Hanging by its weight in a slot on the side of a wool carder, a cleaning brush needs a handle; the slot is 17 x 26.5 mm, 16 deep and open below, its outer wall is 4.5 thick, and its top is 175 above the table. The brush's head is a beech block 66 long, 45 wide and 16 thick, which lies on the outer side at 26° to the handle, clear of the slot's wall, and is held by two 3 x 30 screws 15 apart along its length. Users press the wires into the drums with up to 30 N, and 400 brushes go out each year.

The slot sets the section: 16 thick and 25.5 wide leaves 0.5 mm on each side, so the brush lifts out freely. Beech is pleasant to hold and takes screws well. The outline is routed with the grain along its length.

A square shoulder 6 mm wide rests on the slot's 4.5 mm wall. A cutter would leave a radius in the corner below it and the brush would hang crooked, so a 3.5 mm relief is cut there. From the shoulder's tip a 26° bevel runs up 48 mm and seats the head outside the wall. Two 2.1 mm pilots, 15 deep and square to the bevel, take the 14 mm of screw that passes the head.

Below the shoulder the handle is 131 long, a full hand, and ends 44 above the table. Even on a 170 mm lever, 30 N puts only 5100/(16 × 22²/6) = 4 MPa on the 22 mm left at the relief. Edges are rounded to 2 mm.

CAD program (FreeCAD, mm):

```python
"""Brush handle. Y is up, from the tip of the shoulder, which hangs 175 above the table; X runs towards the carder."""

from math import cos, radians, sin, tan

import FreeCAD as App
import Part
from FreeCAD import Vector

BRUSH_SCREW = (3, 30)
PILOT = {2.5: 1.8, 3: 2.1, 3.5: 2.5, 4: 2.8}
HOLDER_WALL = 4.5
HANDLE_W, HANDLE_T, HANDLE_DOWN, HANDLE_UP, HANDLE_R, HANDLE_PLAY = 25.5, 16, 131, 48, 2, 0.5
HEAD_ROOM, RELIEF_R = 1, 3.5  # the head hangs clear of the holder; a relief keeps the shoulder square
HEAD_TILT = 26
HEAD_DROP = 3
BRUSH_SCREWS, BRUSH_PILOT_L = (19, 34), 15
HEAD_ALONG = Vector(sin(radians(HEAD_TILT)), cos(radians(HEAD_TILT)), 0)
HEAD_NORMAL = Vector(-cos(radians(HEAD_TILT)), sin(radians(HEAD_TILT)), 0)


def handle_outline(z):
    left = HEAD_ROOM + HOLDER_WALL + HANDLE_PLAY
    right, slope = left + HANDLE_W, tan(radians(HEAD_TILT))
    points = [
        Vector(left, -2 * RELIEF_R, z),
        Vector(left, -HANDLE_DOWN, z),
        Vector(right, -HANDLE_DOWN, z),
        Vector(right, HANDLE_UP, z),
        Vector(HANDLE_UP * slope, HANDLE_UP, z),
        Vector(0, 0, z),
        Vector(left, 0, z),
    ]
    edges = [Part.LineSegment(a, b).toShape() for a, b in zip(points, points[1:])]
    relief = Part.Arc(points[-1], Vector(left + RELIEF_R, -RELIEF_R, z), points[0])
    return Part.Wire(edges + [relief.toShape()])


handle = Part.Face(handle_outline(-HANDLE_T / 2)).extrude(Vector(0, 0, HANDLE_T))

# upright edges at the bottom end
corners = [
    e for e in handle.Edges
    if abs(e.CenterOfMass.z) < 1e-5 and abs(e.CenterOfMass.y + HANDLE_DOWN) < 1e-5
]
handle = handle.makeFillet(3 * HANDLE_R, corners)

# outlines of the two broad faces
rims = [e for e in handle.Edges if abs(abs(e.CenterOfMass.z) - HANDLE_T / 2) < 1e-5]
handle = handle.makeFillet(HANDLE_R, rims)

pilots = [
    Part.makeCylinder(PILOT[BRUSH_SCREW[0]] / 2, BRUSH_PILOT_L, HEAD_ALONG * (s - HEAD_DROP), HEAD_NORMAL * -1)
    for s in BRUSH_SCREWS
]
handle = handle.cut(pilots)

result = handle
Part.show(result)
```
